Each drive wheel of a small indoor robot turns on an axle in a fixed hub. This part closes the hub's outer end and keeps the bearings in.

- The hub is 50 mm across, with a 28 mm bearing bore. A wave washer, 21 mm inside and 27 mm outside, lies flush with the hub's face when compressed and then pushes out with about 100 N.
- A spacer 16 mm across turns with the axle and passes through the part.
- The wheel's web turns 5 mm outside the hub's face, and nothing fixed may touch it.
- Four M4 screws on a 35 mm circle pass through the hub and hold the gearhead on its far side.
- A side pull on the wheel can add 60 N outward.
- Ten are needed a year.

The 5 mm in front of the hub decides this part. At 4 mm thick it leaves 1 mm to the turning web, so no screw head may stand proud. The four holes are countersunk to 9 mm, and the M4 heads lie flush.

The bore is 21 mm. It covers the whole width of the wave washer and clears the 16 mm spacer by 2.5 mm all round. The outside is 49 mm, just under the hub's diameter. On the 35 mm circle each countersink then has 2.5 mm of metal on both its inner and outer side.

The load is small: 160 N over four screws is 40 N each. Aluminium 6061 is enough. The ring is turned from bar, then drilled and countersunk.

CAD program (FreeCAD, mm):

```python
"""Retainer."""

import math
import FreeCAD as App
import Part
from FreeCAD import Vector

CLEAR = {3: 3.4, 4: 4.5, 5: 5.5, 6: 6.6}
ARM_HUB_D = 50
RETAINER_T = 4
RETAINER_BORE = 21
GEAR_PCD = 35


def polar(r, angle, about=(0, 0)):
    return (about[0] + r * math.cos(math.radians(angle)), about[1] + r * math.sin(math.radians(angle)))


GEAR_HOLES = [polar(GEAR_PCD / 2, 45 + 90 * k) for k in range(4)]


def level(points, z):
    return [Vector(x, y, z) for x, y in points]


def ring(inside, outside, length):
    return Part.makeCylinder(outside / 2, length).cut(Part.makeCylinder(inside / 2, length))


RETAINER, RETAINER_SINK = (RETAINER_BORE, ARM_HUB_D - 1, RETAINER_T), 9

part = ring(*RETAINER)
down = Vector(0, 0, -1)
sink_depth = (RETAINER_SINK - CLEAR[4]) / 2 / math.tan(math.radians(90 / 2))
for p in level(GEAR_HOLES, RETAINER_T):
    part = part.cut(Part.makeCylinder(CLEAR[4] / 2, RETAINER_T, p, down))
    part = part.cut(Part.makeCone(RETAINER_SINK / 2, CLEAR[4] / 2, sink_depth, p, down))

result = part
Part.show(result)
```
